Close the top of a 5 litre clean-water tank for good, leaving one filling opening. Heights count from the tank's rim.

The tank is polypropylene. At the rim its outside is 246 × 144.8 mm with R14 corners and a 2.2 mm wall. A flange runs round it, 1.5 mm wider on every side and 2 mm thick.

The opening takes an existing rubber stopper for a 50 mm bore. The stopper reaches 8 mm down and has a flange 62 mm across and 2 mm thick on top.

The tank rides in a drawer that passes under a fixed steel edge at 12.5 mm, stopper included. Water slops against the lid when the robot brakes, and staff may pick up the full tank, 50 N, by the opening. The joint must stay tight for years. Order quantity is 2,000 a year.

A permanent, tight joint to a polypropylene tank points to welding, so the lid is polypropylene too, injection moulded. It is a plate 2.2 mm thick, the same as the tank's wall, and covers the whole flange at 249 × 147.8 mm.

A rib under the plate, 1.6 mm wide and 3 mm deep, drops inside the tank's wall with 0.2 mm of play. It centres the lid while the weld is made.

The neck rises 8 mm above the rim, which gives the stopper its full depth. With the stopper's flange the top stands at 10 mm, 2.5 mm below the steel edge. With the draft, its wall grows from 2.1 mm at the top to 2.3 mm at the foot. The neck stands near one corner, clear of the rib and the weld. The mould's cavity forms it inside and out, so no slides are needed.

CAD program (FreeCAD, mm):

```python
"""Clean tank lid. Z counts from the floor under the robot: the tank's rim is at z = 310."""

import math

import FreeCAD as App
import Part
from FreeCAD import Vector

TANK_T = 2.2
TANK_TOP = 310
TANK_R = 14
CLEAN_TANK = (-140, 106, -155.8, -11)
CLEAN_NECK = (-95, -112, 50)
NECK_H = 8


def tank_block(tank, inset, bottom, height):
    """The tank's plan with rounded corners, drawn in by inset and raised from bottom."""
    x0, x1, y0, y1 = tank
    block = Part.makeBox(x1 - x0 - 2 * inset, y1 - y0 - 2 * inset, height,
                         Vector(x0 + inset, y0 + inset, bottom))
    corners = [e for e in block.Edges if abs(e.Vertexes[0].Z - e.Vertexes[1].Z) > height / 2]
    return block.makeFillet(TANK_R - inset, corners)


def tank_lid(tank, neck):
    x, y, d = neck
    base = Vector(x, y, TANK_TOP)

    plate = tank_block(tank, -1.5, TANK_TOP, TANK_T)
    rim = tank_block(tank, TANK_T + 0.2, TANK_TOP - 3, 3).cut(
        tank_block(tank, TANK_T + 1.8, TANK_TOP - 3, 3))

    # The neck narrows toward its top, its bore toward the tank
    r = d / 2 + TANK_T
    collar = Part.makeCone(r, r - NECK_H * math.tan(math.radians(1)), NECK_H, base)
    bore = Part.makeCone(d / 2 - NECK_H * math.tan(math.radians(0.5)), d / 2, NECK_H, base)

    return plate.multiFuse([rim, collar]).cut(bore).removeSplitter()


result = tank_lid(CLEAN_TANK, CLEAN_NECK)
Part.show(result)
```
